The outer side plate of a pipe crawler's triangular track. It holds the outer ends of what runs inside the chain.

Datum: front axle; x forward, z up; the floor is at z -88.
- M8 ends of axles and stays at (0, 0), (-200, 0), (-181, 98) and (-335, 51.5).
- Drive shaft's bearing cap at (-100, 99): 35 mm spigot, four M3 on a 44 mm circle.
- Rear axle: a 16 mm sleeve that slides from x -436.6 to -421.6 at z 0.
- A yoke, 30 mm high, moves with it and passes through the plate between x -371.6 and -340.
- The tensioning spring's anchor: M4 at (-271, ±16). It pushes forward with up to 980 N, shared with the inner plate.
- A spanner must reach the spring's nut near (-319, 0).
- Keep 40 mm above the floor.
- 120 a year, in grit and sewage.

One flat plate can do all this, and a laser cuts any outline without tooling. I use 4.76 mm aluminium, with its edges broken and anodised. Only the cap's four small holes are drilled.

The outline runs 40 mm outside a triangle whose corners lie close to the centres of the end wheels and the drive shaft. Its lower edge is 48 mm above the floor.

The rear sleeve gets a slot 16.5 mm high and 31.1 mm long. It guides the sleeve with 0.25 mm above and below, and its ends stop the travel. One window, from x -373 to -278, passes the yoke and rises to z 45.5 so that a spanner can swing on the nut. It costs little strength: the anchor pushes forward and the chain pulls the front axle and sprocket back, so that force stays in the solid plate ahead of the window.

The cap's hole has 0.35 mm of play, which lets the shaft's bearings set the cap's place.

The part in FreeCAD (millimetres):

```python
"""Outer plate, drawn flat from the front axle: x forward, y up (the brief's z), thickness along z."""

import math
import FreeCAD as App
import Part
from FreeCAD import Vector

BOTH = (-1, 1)
CLEARANCE = {2: 2.4, 2.5: 2.9, 3: 3.4, 4: 4.5, 5: 5.5, 8: 8.4}


def polar(r, degrees):
    return r * math.cos(math.radians(degrees)), r * math.sin(math.radians(degrees))


def circle_of(pcd, count, first):
    return [polar(pcd / 2, first + 360 * k / count) for k in range(count)]


AXLE_Z = 88
MIDDLE_X = -200
DRIVE_X, DRIVE_Z = -100, 187
TAKE_UP = (-7, 8)
PITCH, LINKS, TEETH = 19.05, 68, 20


def rear_axle():
    """Where the rear wheel stands when the chain is taut."""
    rise = DRIVE_Z - AXLE_Z
    runs = (LINKS - TEETH) * PITCH - math.hypot(DRIVE_X, rise)
    return (DRIVE_X ** 2 + rise ** 2 - runs ** 2) / (2 * (runs + DRIVE_X))


REAR_X = rear_axle()
APEX = (DRIVE_X, DRIVE_Z - AXLE_Z)
PLATE_T = 4.76
PLATE_R = 40
PLATE_CORNERS = [(-4, 0), (-104, 98), (-425, 0)]
STAYS = [(-181, 98), (-335, 51.5)]
AXLES = [(0, 0), (MIDDLE_X, 0), *STAYS]
SPARE_HOLES = [(x, -32) for x in (-82, -122, -291, -331)]
WINDOW_X, WINDOW_TOP, WINDOW_SLOPE, WINDOW_R = -278, 45.5, (-325, -360), 8
SLIDE_PLAY, PILOT_PLAY = 0.5, 0.35
BAR_Z = 150
BAR_X = (-47.5, -277.5)
BAR_SPREAD = 12.5
WHEEL_LAND = 16
YOKE_H = 30
YOKE_X = (65, 81.5)
ANCHOR_X = -271
ANCHOR_SCREW_Z = 16
CAP_PCD = 44
CAP_PILOT = 35
CAP_HOLES = [(APEX[0] + x, APEX[1] + y) for x, y in circle_of(CAP_PCD, 4, 0)]


def polygon(points):
    corners = [Vector(x, y, 0) for x, y in points]
    return Part.Face(Part.makePolygon(corners + corners[:1]))


def slot(x, length, width):
    r, half = width / 2, (length - width) / 2
    a, b = Vector(x - half, -r, 0), Vector(x + half, -r, 0)
    c, d = Vector(x + half, r, 0), Vector(x - half, r, 0)
    edges = [
        Part.LineSegment(a, b).toShape(),
        Part.Arc(b, Vector(x + half + r, 0, 0), c).toShape(),
        Part.LineSegment(c, d).toShape(),
        Part.Arc(d, Vector(x - half - r, 0, 0), a).toShape(),
    ]
    return Part.Face(Part.Wire(edges)).extrude(Vector(0, 0, PLATE_T))


def pierce(spots, d):
    return [Part.makeCylinder(d / 2, PLATE_T, Vector(x, y, 0)) for x, y in spots]


def upright_edges(shape):
    return [e for e in shape.Edges if len(e.Vertexes) == 2 and abs(e.Vertexes[0].Z - e.Vertexes[1].Z) > PLATE_T / 2]


def side_plate():
    """What both plates share: outline, holes for axles, anchor and cross bars, spare holes, and the tensioner's slot and window.

    The cross bars are screwed to the inner plate only: in the outer plate their two holes stay empty, like the spare ones.
    """
    low, back = (YOKE_H + SLIDE_PLAY) / 2, REAR_X + YOKE_X[0] + TAKE_UP[0] - 1.5
    window = polygon([(back, -low), (WINDOW_X, -low), (WINDOW_X, WINDOW_TOP), (WINDOW_SLOPE[0], WINDOW_TOP), (WINDOW_SLOPE[1], low), (back, low)])
    window = window.extrude(Vector(0, 0, PLATE_T))
    window = window.makeFillet(WINDOW_R, [e for e in upright_edges(window) if e.CenterOfMass.x > WINDOW_SLOPE[1] + 1])
    window = window.makeFillet(1, [e for e in upright_edges(window) if e.CenterOfMass.x < back + 0.1])

    plate = polygon(PLATE_CORNERS).makeOffset2D(PLATE_R).extrude(Vector(0, 0, PLATE_T))
    cutters = [window]
    cutters.append(slot(REAR_X + sum(TAKE_UP) / 2, TAKE_UP[1] - TAKE_UP[0] + WHEEL_LAND + 0.1, WHEEL_LAND + SLIDE_PLAY))
    cutters += pierce(AXLES, CLEARANCE[8])
    cutters += pierce(SPARE_HOLES, 5)
    cutters += pierce([(BAR_X[0] + BAR_SPREAD, BAR_Z - AXLE_Z), (BAR_X[1] - BAR_SPREAD, BAR_Z - AXLE_Z)], CLEARANCE[5])
    cutters += pierce([(ANCHOR_X, s * ANCHOR_SCREW_Z) for s in BOTH], CLEARANCE[4])
    return plate.cut(cutters)


plate = side_plate().cut(pierce([APEX], CAP_PILOT + PILOT_PLAY) + pierce(CAP_HOLES, CLEARANCE[3]))

result = plate
Part.show(result)
```
